Design the carrier for a mobile robot's electronics. It hangs under the hull's roof and is served from below, through a hatch 370 mm wide. On the way it passes midway between the two track drives, which stand 208 mm apart.

Three cross rails, 196 mm long, have M6 threads 41.5 mm either side of the middle. They lie at 0, 210 and 375 mm from the rear rail; the hatch spans −18 to 397.

It carries, in mm: two motor drivers 55 × 150, a contactor 54 × 54, a brake chopper 54 × 76, a converter 56 × 90, two radios 34 × 90, and a control board 170 × 100 on six M3 spacers (±80, ±45; −16, 45; 27.5, −45). Each boxed unit has two M4 screws in opposite corners, 6 mm in from its edges. Everything weighs 5 kg.

Any unit must come out alone, and the carrier too, with a driver from below. The air is warm and may be damp. 200 a year.

Everything is reached from one side, so a flat plate is enough: zinc-plated DC01, laser cut, then drilled and tapped in a jig.

It measures 196 × 404 mm, as wide as the rails and small enough to pass the drives, with 6 mm to spare on each side, and the hatch. The 3.04 mm thickness gives an M4 screw four turns of thread, enough for units that weigh at most a kilogram or so each, and no nuts are needed behind.

The drivers lie side by side at the rear, with contactor and chopper between them. Converter and radios come next, and the board lies across the front. This order leaves the six M6 holes uncovered: behind the drivers, between converter and radios, and ahead of the board. The tray can therefore be dropped with all its units on.

CAD program (CadQuery, mm):

```python
"""Equipment tray. Y points forward, with the rear rail at -430; Z points down, from the face that lies on the rails."""

import cadquery as cq

SIDES = (-1, 1)
CLEAR = {3: 3.4, 4: 4.5, 5: 5.5, 6: 6.6, 8: 9, 10: 11, 12: 13.5}  # ISO 273 clearance holes
THIN_PLATE = 3.04


def corners(half_x, half_y, x=0, y=0):
    return [(x + i * half_x, y + j * half_y) for i, j in ((-1, -1), (1, -1), (1, 1), (-1, 1))]


TRAY_Y, TRAY_SIZE = -240, (196, 404)  # it hangs under the hull's top and faces the rear hatch: its X points to the robot's left
TRAY_RAIL_YS = (-430, -220, -55)
TRAY_SCREW_X = 41.5
TRAY_SCREWS = [(s * TRAY_SCREW_X, y) for s in SIDES for y in TRAY_RAIL_YS]
UNITS = {"Motor driver": ((55, 150, 95), [(68, -346), (-68, -346)]), "Contactor": ((54, 54, 70), [(0, -385)]),
         "Brake chopper": ((54, 76, 60), [(0, -315)]), "Converter": ((56, 90, 45), [(0, -228)]),
         "Command radio": ((34, 90, 70), [(-72, -220)]), "Video radio": ((34, 90, 70), [(72, -220)])}
UNIT_EAR = 12
BOARD_Y = -118
BOARD_HOLES = corners(80, 45) + [(-16, 45), (27.5, -45)]


def shifted(points, u, v):
    return [(p[0] + u, p[1] + v) for p in points]


def unit_screws(name, x=0, y=0):
    w, l, _ = UNITS[name][0]
    return [(x + s * (w - UNIT_EAR) / 2, y + s * (l - UNIT_EAR) / 2) for s in SIDES]


w, l = TRAY_SIZE
tray = (
    cq.Workplane("XY", origin=(0, TRAY_Y, 0))
    .box(w, l, THIN_PLATE, centered=(True, True, False))
    .edges("|Z").fillet(6)
    .faces(">Z").workplane(origin=(0, 0, THIN_PLATE))
    .pushPoints(TRAY_SCREWS).hole(CLEAR[6])
    .pushPoints([p for name, (_, places) in UNITS.items() for at in places for p in unit_screws(name, *at)]).hole(4)
    .pushPoints(shifted(BOARD_HOLES, 0, BOARD_Y)).hole(3)
)

result = tray
```
